Tools are bolted to the end of a robot's wrist through this piece, which also houses a small interface board.

1. Wrist side, the datum: a ring of Ø68 outside, Ø62 bore, 7 mm deep. Inside it a Ø50 boss rises 2.5 mm. Sixteen M3 screws enter radially 3.25 mm from its end, the first at 11.25°, with one M3 locating screw at 180°.
2. Tool side: a face to ISO 9409-1-50-4-M6, no more than 40 mm from the datum, its dowel hole at 90°.
3. The board is Ø50 × 1.6 mm, with two M2.5 screws on a 43 mm circle. Metal may touch it only at its outer 1.5 mm and round the screws.
4. An eight-pin socket with an M8 × 1 thread faces sideways at 90°, and its leads reach the board inside.
5. Peak loads are 37 N·m about the axis and 54 N·m across it. Diameter up to 80 mm.
6. 200 a year, used indoors.

Nearly every surface here is round and shares one axis, so I turn it from 6061-T6 from both ends, then mill and drill. The tool face is 36 mm from the datum.

The standard fixes the tool side: a Ø63 spigot, a Ø31.5 recess, four M6 on 50 mm and a Ø6 dowel hole. The recess is 6 mm deep and the threads 8 mm. On the wrist side a Ø61.9 spigot, 6.5 mm long, enters the ring. At 37 N·m each of its sixteen screws takes 37,000 / 31 / 16 = 75 N.

The body is Ø74. Inside, a 52 mm bore goes down to a ledge 13 mm deep, where the board lies below the side socket at 5.5 mm. A 1 mm relief, Ø47, keeps metal off the copper and leaves a land at each screw. Its corners have a radius of 1.5 mm, milled with a 3 mm cutter, so the land is 8 mm wide from the well to the screw. Corner radii of 4.5 mm would widen each land to 17 mm across the screw, and metal would touch the board 8.5 mm from the screw's middle. Below the ledge a Ø38 well takes out weight and still leaves a 5 mm floor over the recess. Small ball-shaped cuts mark the edge under each coupling screw.

CAD program (build123d, mm):

```python
"""Tool flange."""

import math
from dataclasses import dataclass
from functools import cache
from typing import NamedTuple
from build123d import *

SPIGOT_PLAY = 0.1
LEAD = 0.5
RUN = 0.5
PITCH = {2: 0.4, 2.5: 0.45, 3: 0.5, 4: 0.7, 5: 0.8, 6: 1, 8: 1.25}
BRANCH_STEP = 3  # a branch is this much slimmer than its barrel
SHIELD_T = 6
WINDING_ROOM = 4.5
RIM_H = 2
SMALL_SCREW = 2.5
BOARD_T = 1.6
BRAKE_EAR = 2
ENCODER_H = 6
ENCODER_HUB = 4


@dataclass(frozen=True)
class Module:
    """One size of joint. z runs from the housing's output face to the cap; the side branch points along +x."""

    size: str
    build: str
    d: float
    length: float
    branch_z: float
    branch_x: float
    blend: float
    rim_z: float
    slant: float
    crown: tuple  # of the cap: how far it steps up, radius of the shoulder round it
    bore: float
    cap_screw: tuple  # diameter, length
    gap: float  # width of the bright coupling ring
    ring_d: float
    spigot_d: float
    spigot_bore: float
    ring_screw: tuple  # diameter, length, count
    lip: tuple  # from z, to z
    seal: tuple  # bore, outside
    roller: tuple  # crossed roller bearing: bore, outside, width
    circles: tuple  # bolt circles of inner ring, outer ring and rigid ring
    bolt: tuple  # diameter, places on the outer and the rigid ring
    bolt_lengths: tuple  # lip, rigid ring
    rigid_seat: float  # what the rigid ring's screws clamp of the stator support
    flange_bolt: tuple  # diameter, length
    web: float  # how far the output flange's web reaches into the spigot
    cup_bolt: tuple  # the gear maker's pattern: diameter, length, count, circle, circle of the dowels
    dowel_lengths: tuple  # through the roller bearing, through the rigid ring, centring sleeve
    gear: tuple  # catalogue size, ratio
    cup: tuple  # pitch diameter, length up to the teeth
    boss: tuple  # of the cup: diameter, thickness
    rigid: tuple  # rigid ring: outside, width
    motor: tuple  # stator outside, rotor outside, rotor bore, stack
    support_d: float
    front: tuple  # bearing number, bore, outside, width
    rear: tuple
    wave: tuple  # the rear bearing's spring: thickness, N as fitted
    tube_seal: tuple  # between hollow shaft and rotor: bore, outside
    steady: tuple  # bearing at the hollow shaft's far end, on the output encoder's hub
    brake: tuple  # outside, height, N m
    post_r: float
    board_post: float
    rating: tuple  # lasting N m (no more than the gear's limit for the mean of a cycle), peak N m, degrees a second
    grams: tuple  # roller bearing, gear, motor, brake: estimated from units of these sizes
    collar: float = 0  # how far a branch without a spigot reaches on, over the hub of the joint before

    branch_d = property(lambda m: m.d - BRANCH_STEP)
    spigot_l = property(lambda m: m.gap - RUN)
    cap_screw_r = property(lambda m: round((m.d + m.bore) / 4, 1))
    cup_z = property(lambda m: m.lip[1] + m.roller[2])
    rigid_z = property(lambda m: m.cup_z + m.cup[1])
    support_z = property(lambda m: m.rigid_z + m.rigid[1])
    floor = property(lambda m: m.front[3] + RIM_H)
    support_l = property(lambda m: m.floor + m.motor[3] + 2 * WINDING_ROOM)
    stack_z = property(lambda m: m.support_z + m.floor + WINDING_ROOM)
    shield_z = property(lambda m: m.support_z + m.support_l)
    brake_z = property(lambda m: m.shield_z + SHIELD_T)
    encoder_z = property(lambda m: m.brake_z + m.brake[1] + 1)
    ear_r = property(lambda m: m.brake[0] / 2 + 4.5)
    reader_post = property(lambda m: m.brake[1] + 7)
    reader_z = property(lambda m: m.brake_z + BRAKE_EAR + m.reader_post)
    carrier_z = property(lambda m: m.reader_z + BOARD_T)
    steady_z = property(lambda m: m.encoder_z + ENCODER_H + ENCODER_HUB + RUN)
    board_z = property(lambda m: m.brake_z + m.board_post)
    cam_seat = property(lambda m: m.front[1] - 1)
    brake_seat = property(lambda m: m.rear[1] - 0.5)
    encoder_seat = property(lambda m: m.rear[1] - 2)
    tube_d = property(lambda m: m.tube_seal[0])
    tube_seat = property(lambda m: m.tube_d - 0.5)
    tube_l = property(lambda m: m.steady_z + m.steady[3])


SMALL = Module(
    size="Wrist", build="Wrist", d=74, length=130, branch_z=56, branch_x=42, blend=4, rim_z=85, slant=18, crown=(1.2, 4), bore=65, cap_screw=(2, 10),
    gap=7, ring_d=68, spigot_d=62, spigot_bore=52, ring_screw=(3, 8, 16),
    lip=(3, 9), seal=(35, 42), roller=(12, 63, 12), circles=(29, 54, 54), bolt=(3, 12), bolt_lengths=(20, 20), rigid_seat=8,
    flange_bolt=(3, 20), web=2.5, cup_bolt=(5, 10, 6, 19, 21.5), dowel_lengths=(20, 16, 7),
    gear=(17, 100), cup=(43.2, 20), boss=(27.2, 3), rigid=(60, 6.5), motor=(50, 30, 17, 10), support_d=62,
    front=(6804, 20, 32, 7), rear=(6802, 15, 24, 5), wave=(0.25, 24), tube_seal=(10, 14), steady=(6701, 12, 18, 4), brake=(34, 11, 0.25), post_r=27.5, board_post=30,
    rating=(24, 54, 237), grams=(240, 150, 140, 65))
TOOL_L, TOOL_BODY = 36, 28
TOOL_SPIGOT, TOOL_RECESS, TOOL_CIRCLE = 63, 31.5, 50  # ISO 9409-1-50-4-M6
TOOL_LEDGE = 13
TOOL_WELL = 25
TOOL_BOARD_CIRCLE = 43
TOOL_PORT = 5.5
TOOL_RELIEF_D, TOOL_RELIEF, TOOL_LAND = 47, 1, 8  # under the tool board's copper: the board rests on its bare rim and on a land at each screw
SCALLOP_D, SCALLOP_CIRCLE, SCALLOP_DEPTH = 7.94, 76, 2.5  # a ball cut in the tool flange's edge under each coupling screw


class Holes(NamedTuple):
    """Like holes. Each mouth's z points out of the piece."""

    mouths: list
    d: float
    depth: float
    kind: str = "drilled"  # or tapped, reamed
    through: bool = False
    head: tuple = ()  # counterbore: diameter, depth
    sink: float = 0  # countersink diameter
    fine: float = 0  # pitch, if not coarse

    pitch = property(lambda h: h.fine or PITCH[h.d])
    drill_d = property(lambda h: round(h.d - (h.pitch if h.kind == "tapped" else 0.2 if h.kind == "reamed" else 0) + 0.001, 2 if h.d <= 3 and h.kind != "reamed" else 1))
    drill_depth = property(lambda h: h.depth + (0 if h.through or h.kind == "drilled" else 2 * h.pitch if h.kind == "tapped" else 1))


def polar(r, angle, z=0):
    return Vector(r * math.cos(math.radians(angle)), r * math.sin(math.radians(angle)), z)


FLIP = Rot(180, 0, 0)


def bolt_circle(d, count, z, start=0, below=False):
    """Mouths on a circle, on a face that looks up, or down."""
    return [Pos(polar(d / 2, start + k * 360 / count, z)) * (FLIP if below else Pos()) for k in range(count)]


def round_about(d, count, z, start=0):
    """Mouths round a cylinder."""
    return [Rot(0, 0, start + k * 360 / count) * Pos(d / 2, 0, z) * Rot(0, 90, 0) for k in range(count)]


def outline(*corners, plane=Plane.XY):
    """A sketch through (x, y) corners; a third number rounds the corner, or chamfers it if negative."""
    points = [c[:2] for c in corners]
    clockwise = sum((b[0] - a[0]) * (b[1] + a[1]) for a, b in zip(points, points[1:] + points[:1])) > 0
    with BuildSketch(plane) as sketch:
        Polygon(*(points[::-1] if clockwise else points), align=None)
        for x, y, size in (c for c in corners if len(c) > 2 and c[2]):
            corner = sketch.vertices().sort_by_distance((x, y, 0))[0]
            fillet(corner, size) if size > 0 else chamfer(corner, -size)
    return sketch.sketch


def turned(*corners):
    """Half the section of a round piece, through (diameter, z) corners."""
    return outline(*((c[0] / 2, *c[1:]) for c in corners), plane=Plane.XZ)


def drill(*sets):
    """Cuts holes into the piece being built. Threads are plain; blind holes end in the drill's point."""
    for h in sets:
        mouth = [(h.head[0], 1), (h.head[0], -h.head[1]), (h.d, -h.head[1])] if h.head else [(h.sink, 1), (h.sink, 0), (h.d, (h.d - h.sink) / 2)] if h.sink else [(h.d, 1)]
        pilot = [(h.drill_d, -h.depth), (h.drill_d, -h.drill_depth)] if h.drill_depth > h.depth else []
        tip = -h.depth if h.through else -h.drill_depth - 0.3 * h.drill_d
        with BuildPart() as tool:
            revolve(turned((0, 1), *mouth, (h.d, -h.depth), *pilot, (0, tip)))
        add([m * tool.part for m in h.mouths], mode=Mode.SUBTRACT)


def coupling_mouths(m, d, at=Pos()):
    """The screws' places; at is the spigot's shoulder, with z along the spigot."""
    return [at * p for p in round_about(d, m.ring_screw[2], m.spigot_l / 2, 180 / m.ring_screw[2])]


def locating_mouth(m, d, at=Pos()):
    """One grub screw between two of the others clocks the coupling"""
    return [at * p for p in round_about(d, 1, m.spigot_l / 2, 180)]


def spigot_holes(m, at=Pos()):
    wall = (m.spigot_d - m.spigot_bore) / 2 + LEAD
    return [Holes(coupling_mouths(m, m.spigot_d, at), m.ring_screw[0], wall, "tapped", True), Holes(locating_mouth(m, m.spigot_d, at), 3, wall, "tapped", True)]


def spigot_corners(m, z=0):
    """From the shoulder, over the spigot's end, to its bore."""
    return (m.spigot_d - SPIGOT_PLAY, z), (m.spigot_d - SPIGOT_PLAY, z + m.spigot_l, -LEAD), (m.spigot_bore, z + m.spigot_l)


TOOL_SOCKET = round_about(SMALL.d, 1, -TOOL_PORT, 90)[0]


def tool_flange_holes():
    return [Holes(bolt_circle(TOOL_CIRCLE, 4, -TOOL_L, 45, True), 6, 8, "tapped"), Holes(bolt_circle(TOOL_CIRCLE, 1, -TOOL_L, 90, True), 6, 6, "reamed"),
            Holes(bolt_circle(TOOL_BOARD_CIRCLE, 2, -TOOL_LEDGE), SMALL_SCREW, 5.5, "tapped"), Holes([TOOL_SOCKET], 8, 12, "tapped", True, fine=1), *spigot_holes(SMALL)]


def scallop_places():
    count = SMALL.ring_screw[2]
    return bolt_circle(SCALLOP_CIRCLE, count, SCALLOP_D / 2 - SCALLOP_DEPTH, 180 / count)


@cache
def make_tool_flange():
    room = SMALL.spigot_bore
    with BuildPart() as p:
        revolve(turned((0, 6 - TOOL_L), (TOOL_RECESS, 6 - TOOL_L), (TOOL_RECESS, -TOOL_L, -LEAD), (TOOL_SPIGOT, -TOOL_L, -LEAD), (TOOL_SPIGOT, -TOOL_BODY), (SMALL.d, -TOOL_BODY, -1),
                       (SMALL.d, 0, -LEAD), *spigot_corners(SMALL), (room, -TOOL_LEDGE), (38, -TOOL_LEDGE), (38, -TOOL_WELL), (0, -TOOL_WELL)))
        with BuildSketch(Plane.XY.offset(-TOOL_LEDGE)) as relief:
            Circle(TOOL_RELIEF_D / 2)
            Rectangle(room, TOOL_LAND, mode=Mode.SUBTRACT)
            fillet(relief.vertices(), 1.5)  # larger corners would widen the lands under the copper
        extrude(amount=-TOOL_RELIEF, mode=Mode.SUBTRACT)
        with Locations(*scallop_places()):
            Sphere(SCALLOP_D / 2, mode=Mode.SUBTRACT)
        drill(*tool_flange_holes())
    return p.part


result = make_tool_flange()
```
